The front of a vanity spans 1,404 mm between its corner posts with no support at mid-length. A member behind its two fixed fronts must carry the stone top's load and hold those fronts. Heights are measured down from the underside of the front top rail.

1. Posts: two 10 mm bores each, at 18.5 and 106.5 mm.
2. Top rail: 10 mm bores in its underside, 90 and 650 mm either side of mid-length.
3. Fixed fronts: centred 363.5 mm either side of mid-length, at 75 mm. Their backs have pilots for 4 mm screws, 290 mm either side of each centre and 22 mm above and below it. A handle screw with a 12 mm washer sits at each centre.
4. Room: 22.5 mm behind the fronts' backs at mid-length; drawers pass at 180 mm.
5. A centre stile will be cut to let the member through.
6. Load at mid-length: 1,000 N from the stone, and 550 N that hangs from the stile when the drawers are open and full. 300 a year.

Depth is what makes a long beam stiff, and there is far more room in height than in thickness. I set a plywood board on edge, 22 mm thick, 125 mm high and 1,404 mm long, in one piece. Alone it sees 1550 x 1404 / 4 over 57,300 mm³ = 9.5 MPa and sags about 3 mm. Glued to the rail above, it sags much less.

Plywood stays straight in damp air, and its outline is one routing job. Two dowels at each end and four along the top edge place it for gluing. Their bores are 10 mm wide and 21 mm deep.

Eight holes for the fronts' screws are countersunk from behind, so nothing shows outside. A 16 mm hole behind each front's centre clears the handle's washer and lets a screwdriver in.

CAD program (CadQuery, mm):

```python
"""Apron. Stands on edge under the front top rail from post to post, so that the frame and not the stone bears the load. It carries the false fronts.

Origin: the middle of the board, with z up and the back toward +y. The top edge, at z = 62.5, meets the underside of the rail, from which the brief measures down. BAY_Z, FALSE_Z and APRON_Z are heights over the floor."""

import cadquery as cq

WIDTH = 1504
HEIGHT = 838
POST = 50
RAIL_H = 41
BAY_H = 298
LONG = WIDTH - 2 * POST
BAY_W = (LONG - POST) / 2
BAY_X = (BAY_W + POST) / 2
BAY_Z = HEIGHT - RAIL_H - BAY_H
DOWEL_D, DOWEL_L, GLUE_ROOM = 10, 40, 1
SCREW_D = 4
CLEAR_D = 4.5
APRON_T, APRON_H, APRON_DOWEL_Z, APRON_DOWEL_X, ACCESS_D = 22, 125, 44, (90, 650), 16
GAP = 2
FRONT_H = (BAY_H - 3 * GAP) / 2
FALSE_Z = BAY_Z + BAY_H - GAP - FRONT_H / 2
FALSE_SCREWS = [(x, z) for x in (-290, 290) for z in (-22, 22)]  # about the pull
APRON_Z = BAY_Z + BAY_H - APRON_H / 2
SIDES = (-1, 1)


def behind_apron(places):
    return [(s * BAY_X + x, FALSE_Z - APRON_Z + z) for s in SIDES for x, z in places]


apron_end_dowels = [(0, s * APRON_DOWEL_Z) for s in SIDES]
apron_top_dowels = [(s * x, 0) for s in SIDES for x in APRON_DOWEL_X]

apron = cq.Workplane("XY").box(LONG, APRON_T, APRON_H)

for end in ("<X", ">X"):
    apron = (
        apron.faces(end)
        .workplane(origin=(0, 0, 0))
        .pushPoints(apron_end_dowels)
        .hole(DOWEL_D, DOWEL_L / 2 + GLUE_ROOM)
    )

apron = (
    apron.faces(">Z")
    .workplane(origin=(0, 0, 0))
    .pushPoints(apron_top_dowels)
    .hole(DOWEL_D, DOWEL_L / 2 + GLUE_ROOM)
)

apron = (
    apron.faces(">Y")
    .workplane(origin=(0, 0, 0))
    .pushPoints(behind_apron(FALSE_SCREWS))
    .cskHole(CLEAR_D, 2 * SCREW_D, 90)
)

apron = (
    apron.faces(">Y")
    .workplane(origin=(0, 0, 0))
    .pushPoints(behind_apron([(0, 0)]))
    .hole(ACCESS_D)  # for the pulls' screws
)

result = apron
```
